Two of these wheels, each with a rubber tyre, push a 42 g toy along smooth floors. Distances are from the step on the axle that the wheel stops against, positive outward.
- Axle end: steel, 1.2 mm in diameter, knurled, 3 mm long. The step rises to 1.5 mm by a cone of 0.15 mm.
- A fixed bearing wall stands at −0.2 mm, and the wheel runs beside it. The slot in the toy's floor ends at +3.3 mm.
- Tyre as moulded: bore 10.7 mm, width 2.8 mm, with a groove 0.3 mm deep and 1.2 mm wide round the middle of its bore. It must stretch by 0.3 mm in diameter and stay on when a child rubs it sideways.
- Torque at stall: 10 mNm on the axle.
- 635 rpm, both directions.
- 200,000 wheels a year.

The tyre fixes the rim: 11 mm, which stretches its 10.7 mm bore by 0.3. A pointed ridge 0.3 mm high fills the tyre's groove and stops it from walking off sideways. The mould parts on that ridge, so it needs no slide.

The wheel is 3 mm wide, which leaves 0.3 mm to the slot's outer edge. Its inner face is flat because it runs 0.2 mm from the bearing wall. The gate would leave a stub there, so it lies in a well 1.5 mm wide and 0.5 mm deep. The outer side is hollowed to a 1.4 mm web between hub and rim, which keeps the walls even.

Acetal takes a lasting press fit and slides well if it touches the wall. The bore is 1.18 mm, about 2% tight on the knurl, in a 3.8 mm hub that grips over 2.7 mm, between a lead-in of 0.15 mm at each end. The inner lead-in seats on the cone of the step.

The part in CadQuery (millimetres):

```python
"""Drive wheel."""

import cadquery as cq

DRAFT = 0.7
WHEEL_W = 3
WHEEL_EDGE = 0.3
RIM_D = 11
HUB_D = 3.8
WEB = 1.4
AXLE_END_D = 1.2
AXLE_CONE = 0.15
PRESS_STRAIN = 0.02  # of the acetal hubs on the axles' knurls
RIM_RIDGE = 0.3
GATE_WELL_D = 1.5
GATE_WELL_DEPTH = 0.5
WHEEL_GATE = (3.1, 0)


def turned(profile):
    """A body revolved about the Z axis from points of radius and height."""
    return cq.Workplane("XZ").polyline(profile).close().revolve(360, (0, 0), (0, 1))


def led_in_bore(d, length, lead=AXLE_CONE):
    return turned([(0, 0), (d / 2 + lead, 0), (d / 2, lead), (d / 2, length - lead), (d / 2 + lead, length), (0, length)])


def pressed_bore(shaft_d, length):
    return led_in_bore(round(shaft_d * (1 - PRESS_STRAIN), 2), length)


def gate_well(at):
    return cq.Workplane("XY").center(*at).circle(GATE_WELL_D / 2).extrude(GATE_WELL_DEPTH, taper=DRAFT)


def ridge(r, z):
    """The section of the ring that keeps a tyre on its rim."""
    return [(r, z - 2 * RIM_RIDGE), (r + RIM_RIDGE, z), (r, z + 2 * RIM_RIDGE)]


tread = ridge(RIM_D / 2, WHEEL_W / 2)

r, hub, edge = RIM_D / 2, HUB_D / 2, WHEEL_EDGE
result = (
    turned([(0, 0), (r - edge, 0), (r, edge), *tread, (r, WHEEL_W - edge), (r - edge, WHEEL_W), (r - 1.1, WHEEL_W), (r - 1.2, WEB), (hub + 0.1, WEB), (hub, WHEEL_W), (0, WHEEL_W)])
    .cut(pressed_bore(AXLE_END_D, WHEEL_W))
    .cut(gate_well(WHEEL_GATE))
)
```
